- First driver of a micro servo's gear train, fixed on the motor shaft; 300,000 a year.
- Shaft: Ø0.6, with a flat 0.2 from its axis. The flat begins at the datum shoulder and runs 1.6 to the shaft's end.
- Mating wheel: acetal, 20 teeth, module 0.15, 20° pressure angle, profile shift −0.3, tip Ø3.23, centre distance 2.175. Its face lies 0.65 to 1.35 above the shoulder and may rise 0.1.
- Reduction in this mesh: 20:9.
- Motor and pinion go in together; the pinion passes a Ø2.4 hole.
- Load: 0.14 mN·m at stall, either way; up to 35,000 rpm, greased.
- It must neither slip nor creep off the shaft.

Nine teeth follow from the ratio. A +0.3 profile shift thickens their feet and matches the wheel. Tip diameter is 1.74, and the wall between tooth root and shaft is about 0.23. Tooth force is only 0.14 / 0.675 = 0.2 N, so PA6 is strong enough, and it runs well on the acetal wheel.

The bore has the shaft's flat, which carries the torque. Three ribs stand 0.045 into the shaft's outline and crush as it goes on. They take up moulding scatter, which a plain bore this small would turn into slack or a split.

A Ø2.0 flange, 0.4 thick, lies under the wheel's rim with 0.25 between them. If the pinion ever creeps upward, the wheel stops it. The flange still passes the Ø2.4 hole. Injection moulding makes teeth, flange and keyed bore in one shot, gated under the flange, away from the mesh.

CAD program (CadQuery, mm):

```python
"""Motor pinion. It stands on the end of the shaft's flat, and its flange lies under the first wheel, so it can't walk off."""

import math
import cadquery as cq


def polar(centre, radius, angle):
    return (centre[0] + radius * math.cos(math.radians(angle)), centre[1] + radius * math.sin(math.radians(angle)))


LEAD_IN = 0.1  # height of the cone at the bore's mouth
PRESS = 0.02
CRUSH, CRUSH_RIB_R = 0.045, 0.1  # how far a crush rib stands into what it grips
MESHES = [(0.15, 9, 20), (0.15, 9, 30), (0.15, 10, 30), (0.15, 11, 29), (0.2, 9, 21)]
PRESSURE_ANGLE, SHIFT = 20, 0.3  # the pinions' profile shift; the wheels take its negative
PINION_ADDENDUM, WHEEL_ADDENDUM, TIP_CLEARANCE, ROOT_RISE, BACKLASH = 1.0, 1.05, 0.2, 0.75, 0.1  # in modules
PINION_H, PINION_FLANGE_D, PINION_FLANGE_T = 1.6, 2.0, 0.4
MOTOR_SHAFT_D = 0.6
MOTOR_FLAT = 0.2


def gear_outline(module, teeth, shift, addendum, dedendum):
    """Involute teeth with round roots, the first on +X; each flank is two arcs through five points of the involute."""
    alpha = math.radians(PRESSURE_ANGLE)
    pitch_r = module * teeth / 2
    base_r, tip_r, root_r = pitch_r * math.cos(alpha), pitch_r + module * (addendum + shift), pitch_r - module * (dedendum - shift)
    thickness = module * (math.pi / 2 + 2 * shift * math.tan(alpha) - BACKLASH / 2)
    foot_r = root_r + module * ROOT_RISE
    start_r = max(base_r, foot_r)
    radii = [foot_r, *(start_r + share * (tip_r - start_r) for share in (0, 0.12, 0.33, 0.65, 1))]

    def half_angle(r):
        roll = math.acos(min(1, base_r / r))
        return math.degrees(thickness / (2 * pitch_r) + math.tan(alpha) - alpha - math.tan(roll) + roll)

    def flank(centre, side):
        return [polar((0, 0), r, centre + side * half_angle(r)) for r in radii]

    outline = cq.Workplane("XY").moveTo(*flank(0, -1)[0])
    for k in range(teeth):
        centre, following = 360 * k / teeth, 360 * (k + 1) / teeth
        rising, falling = flank(centre, -1), flank(centre, 1)
        if foot_r < base_r:
            outline = outline.lineTo(*rising[1])
        outline = (
            outline.threePointArc(rising[2], rising[3])
            .threePointArc(rising[4], rising[5])
            .lineTo(*falling[5])
            .threePointArc(falling[4], falling[3])
            .threePointArc(falling[2], falling[1])
        )
        if foot_r < base_r:
            outline = outline.lineTo(*falling[0])
        outline = outline.threePointArc(polar((0, 0), root_r, (centre + following) / 2), flank(following, -1)[0])
    return outline.close()


def pinion_outline(mesh):
    module, teeth, _ = MESHES[mesh]
    return gear_outline(module, teeth, SHIFT, PINION_ADDENDUM, WHEEL_ADDENDUM + TIP_CLEARANCE)


def flatted_outline(d, flat, oversize=0.0):
    """A shaft's section, with a flat at that distance from its axis."""
    return (
        cq.Sketch()
        .circle((d + oversize) / 2)
        .push([(flat + oversize / 2 + d / 2, 0)])
        .rect(d, d, mode="s")
        .reset()
    )


def gripping_bore(d, flat):
    """The bore for a flatted shaft; three crush ribs take up the moulding's scatter, so that it has no backlash."""
    stand_off = CRUSH_RIB_R - CRUSH
    return (
        flatted_outline(d, flat, -PRESS)
        .push([(-d / 2 - stand_off, 0), *[(flat + stand_off, sign * d / 6) for sign in (1, -1)]])
        .circle(CRUSH_RIB_R, mode="s")
        .reset()
    )


flange = cq.Workplane("XY").circle(PINION_FLANGE_D / 2).extrude(PINION_FLANGE_T)
bore = cq.Workplane("XY").placeSketch(gripping_bore(MOTOR_SHAFT_D, MOTOR_FLAT)).extrude(PINION_H)
lead_in = cq.Workplane(obj=cq.Solid.makeCone(MOTOR_SHAFT_D / 2 + 0.04, MOTOR_FLAT - CRUSH, LEAD_IN))

result = pinion_outline(0).extrude(PINION_H).union(flange).cut(bore).cut(lead_in)
```
